Design the flexible body of a robot's suction cup: it seals on the load, takes up misalignment and springs back. Measure from the adapter's flat face, downwards along the axis.

The adapter is 45 mm across with an 8 mm central air bore. A steel disc, 60 mm across, is embedded in the body from 2.5 to 5 mm below that face. It has an 8.2 mm centre hole and four 5.2 mm holes on a 34 mm circle. M4 screws enter from below; their heads, 7 mm across and 4 mm high, must bear on the disc. They go in with thread locker, until the adapter lies flat on the body and a quarter turn more. The joint to the adapter must be airtight without loose pieces.

Rated load is 75 N at -60 kPa, a quarter of the theoretical pull. Allow 15 mm of travel, 4° of tilt and cylinders from 200 mm. Loads are oily. Stay within 95 mm diameter and 42 mm height. Yearly need: 20,000.

A quarter of the pull must be 75 N, so the lip seals on 80 mm: 5,027 mm² x 0.06 / 4 = 75 N. Oil calls for nitrile, compression moulded round the disc so that the two bond.

One fold and a waist give the travel and tilt within 37.5 mm of height; I expect 18 mm and 5°, to be tested. The wall is thickest at the hub, to keep bending away from the bond, and about 2.7 mm near the fold. The lip thins to 1.4 mm at its edge to follow curved loads. The 58.4 mm throat stretches by a third to leave the core.

Counterbores of 8 mm expose the disc to the screw heads and hide them 0.5 mm inside the roof. The screw holes open into the vacuum, so a 0.5 mm high bead, 41 mm across, surrounds them and the port on the top face. A 15 mm recess keeps squeezed rubber out of the air bore.

The model, in CadQuery:

```python
"""Cup. Rubber body: hub, fold, waist and lip in one."""

from math import asin, atan2, cos, sin, sqrt
import cadquery as cq

HEIGHT = 37
HUB_D = 64
HUB_EDGE_R = 2
HUB_FOOT_Z = 29.5  # the hub's side runs out into the upper cone here
HUB_FOOT_R = 3
BEAD_D = 41  # half-round bead round port and screw holes; the 45 mm adapter plate flattens it, and the screws' last quarter turn makes the squeeze 22% over the insert
BEAD_R = 0.5
RECESS_D = 15  # its floor is the insert
PORT_D = 8
BOLT_CIRCLE_D = 34
SCREW_COUNT = 4
SCREW_ANGLE = 45
SCREW_HOLE_D = 5
SCREW_MOUTH_D = 4.5  # over the insert the holes taper to this
COUNTERBORE_D = 8
SEAT_DEPTH = 5
FOLD_D = 85.1
FOLD_Z = 18
FOLD_R = 2
SEAM_R = 0.25  # fine ridge on the crest, where the mould parts
WAIST_D = 64.5
WAIST_Z = 10.3
WAIST_R = 1.3
LIP_D = 83
LIP_EDGE_R = 0.4
SEAL_D = 80
THROAT_D = 58.4  # inside the waist
THROAT_R = 2.7
CREASE_D = 77  # inside the fold
CREASE_Z = 18.2
CREASE_R = 1.2
CEILING_D = 49
CEILING_Z = 27.5
CEILING_R = 4
INSERT_D = 60
INSERT_T = 2.5
SEAT_Z = HEIGHT - SEAT_DEPTH  # both pieces have their origin here, on the insert's underside
COVER_T = SEAT_DEPTH - INSERT_T  # rubber over the insert


def level(z):
    """The plane at a height above the lip."""
    return cq.Workplane("XY", origin=(0, 0, z - SEAT_Z))


def half_section():
    """The sketch plane through the axis: radius across, height above the lip upward."""
    return cq.Workplane("XZ", origin=(0, 0, -SEAT_Z))


def screw_places(plane):
    return plane.polarArray(BOLT_CIRCLE_D / 2, SCREW_ANGLE, 360, SCREW_COUNT)


def flanks_and_bends(bends):
    """A closed outline of straight flanks, tangent to round bends.

    Each bend is (r, z, radius) about its centre, in clockwise order; a hollow one has a negative radius, a corner 0.
    The first is a corner.
    """
    flanks = []
    for (r0, z0, radius0), (r1, z1, radius1) in zip(bends, bends[1:] + bends[:1]):
        run = cq.Vector(r1 - r0, z1 - z0)
        slope = atan2(run.y, run.x) + asin((radius1 - radius0) / run.Length)
        across, up = -sin(slope), cos(slope)
        flanks.append((
            (r0 + across * radius0, z0 + up * radius0),
            (r1 + across * radius1, z1 + up * radius1),
        ))
    outline = half_section().moveTo(*flanks[0][0])
    for before, after, (_, _, radius) in zip(flanks, flanks[1:] + flanks[:1], bends[1:] + bends[:1]):
        outline = outline.lineTo(*before[1])
        if radius:
            outline = outline.tangentArcPoint(after[0], relative=False)
    return outline.close()


# Wall, down the outside and up the inside, with the port, the sealing bead and the seam
wall = flanks_and_bends([
    (PORT_D / 2, HEIGHT, 0),
    (HUB_D / 2 - HUB_EDGE_R, HEIGHT - HUB_EDGE_R, HUB_EDGE_R),
    (HUB_D / 2 + HUB_FOOT_R, HUB_FOOT_Z, -HUB_FOOT_R),
    (FOLD_D / 2 - SEAM_R - FOLD_R, FOLD_Z, FOLD_R),
    (WAIST_D / 2 + WAIST_R, WAIST_Z, -WAIST_R),
    (LIP_D / 2 - LIP_EDGE_R, LIP_EDGE_R, LIP_EDGE_R),
    (SEAL_D / 2, 0, 0),
    (THROAT_D / 2 + THROAT_R, WAIST_Z, THROAT_R),
    (CREASE_D / 2 - CREASE_R, CREASE_Z, -CREASE_R),
    (CEILING_D / 2, CEILING_Z - CEILING_R, -CEILING_R),
    (PORT_D / 2, CEILING_Z, 0),
]).revolve(360, (0, 0), (0, 1))

bead = (
    half_section()
    .moveTo(BEAD_D / 2 - BEAD_R, HEIGHT)
    .threePointArc((BEAD_D / 2, HEIGHT + BEAD_R), (BEAD_D / 2 + BEAD_R, HEIGHT))
    .close()
    .revolve(360, (0, 0), (0, 1))
)

seam_root = SEAM_R * sqrt(0.5)  # the ridge's round runs on into the wall by this much
seam_foot_r = FOLD_D / 2 - SEAM_R - seam_root
seam = (
    half_section()
    .moveTo(seam_foot_r, FOLD_Z - seam_root)
    .threePointArc((FOLD_D / 2, FOLD_Z), (seam_foot_r, FOLD_Z + seam_root))
    .close()
    .revolve(360, (0, 0), (0, 1))
)

cup = wall.union(bead).union(seam)

# Room of the insert, and the centre recess down to it
cup = cup.cut(level(SEAT_Z).circle(INSERT_D / 2).extrude(INSERT_T))
cup = cup.cut(level(HEIGHT).circle(RECESS_D / 2).extrude(-COVER_T))

# Screw holes, counterbored from the cavity so that the heads bear on steel
cup = cup.cut(screw_places(level(CEILING_Z)).circle(COUNTERBORE_D / 2).extrude(SEAT_Z - CEILING_Z))
screw_hole = cq.Solid.makeCone(SCREW_HOLE_D / 2, SCREW_MOUTH_D / 2, COVER_T)
cup = cup.cut(
    screw_places(level(HEIGHT - COVER_T)).eachpoint(lambda loc: screw_hole.moved(loc), useLocalCoordinates=True)
)

result = cup
```
